A barbell with a 28 to 29 mm shaft rests on this seat, which is welded to the front of a 65 mm wide back plate. The lifter drops the bar in tired and without looking, so leave about 40 mm of play front to back, and stop it rolling off.

Datum: the back plate's front face and the seat's underside. An 8 mm plastic liner covers the back plate. Another, 65 mm wide and 8 mm thick, lies on the seat from 8 to 70 mm out, its far lower edge bevelled 5 mm. Two M5 screws hold it, 39 mm out and 20 mm either side of the middle. An 8 mm rib, 29 mm high at the back plate and 62 mm long, is welded under the seat's centre line.

Load: 1,670 N, and half as much again without yield. Indoors. 2,000 a year.

One bent plate makes both the floor and the lip. It is S235, 8 mm thick and 65 mm wide, laser-cut and folded once.

The floor runs 81 mm to the outer corner. A 28 mm bar can then move 42 mm, from the back liner until it meets the lip with its centre 64 mm out. There the rated load bends the root with 107 N·m. The plate alone would see 154 MPa, and 231 at one and a half times, almost at yield. With the rib the rated figure is about 40.

The lip is 42 mm long on its outside and stands about 25 mm above the liner, nearly the bar's own thickness. It leans outward by 10°, which guides the bar in.

The inner bend radius is 12 mm; the liner's bevel clears it, and the bend begins beyond the rib's end. The screw holes are tapped M5, and the lip's top corners are rounded to 5 mm.

The model, in FreeCAD:

```python
"""Cup seat."""

from math import cos, radians, sin, tan

import FreeCAD as App
import Part
from FreeCAD import Vector

THICK = 8
EDGE_R = 5                              # top corners of the lip
THICK_BEND = 12
SCREW = 5
CUP_W = 65
SEAT_L = 81
LIP_L = 42
LIP_ANGLE = 80
SCREW_X = (-20, 20)
SEAT_SCREW_Y = 39
SEAT_SCREWS = [(x, SEAT_SCREW_Y) for x in SCREW_X]

lip = (SEAT_L + LIP_L * cos(radians(LIP_ANGLE)), LIP_L * sin(radians(LIP_ANGLE)))
lip_inside = (
    lip[0] - THICK * sin(radians(LIP_ANGLE)),
    lip[1] + THICK * cos(radians(LIP_ANGLE)),
)
bend_inside = (SEAT_L - THICK * tan(radians(LIP_ANGLE / 2)), THICK)


def edge_at(shape, point):
    return min(shape.Edges, key=lambda e: e.CenterOfMass.distanceToPoint(point))


profile = [(0, 0), (SEAT_L, 0), lip, lip_inside, bend_inside, (0, THICK), (0, 0)]
outline = Part.makePolygon([Vector(-CUP_W / 2, y, z) for y, z in profile])
seat = Part.Face(outline).extrude(Vector(CUP_W, 0, 0))

# The bend, outside and inside
seat = seat.makeFillet(THICK_BEND + THICK, [edge_at(seat, Vector(0, SEAT_L, 0))])
seat = seat.makeFillet(THICK_BEND, [edge_at(seat, Vector(0, *bend_inside))])

# The corners of the lip
lip_y = (lip[0] + lip_inside[0]) / 2
lip_z = (lip[1] + lip_inside[1]) / 2
corners = [edge_at(seat, Vector(x, lip_y, lip_z)) for x in (-CUP_W / 2, CUP_W / 2)]
seat = seat.makeFillet(EDGE_R, corners)

screws = [Part.makeCylinder(SCREW / 2, THICK, Vector(x, y, 0)) for x, y in SEAT_SCREWS]
seat = seat.cut(screws)

result = seat
Part.show(result)
```
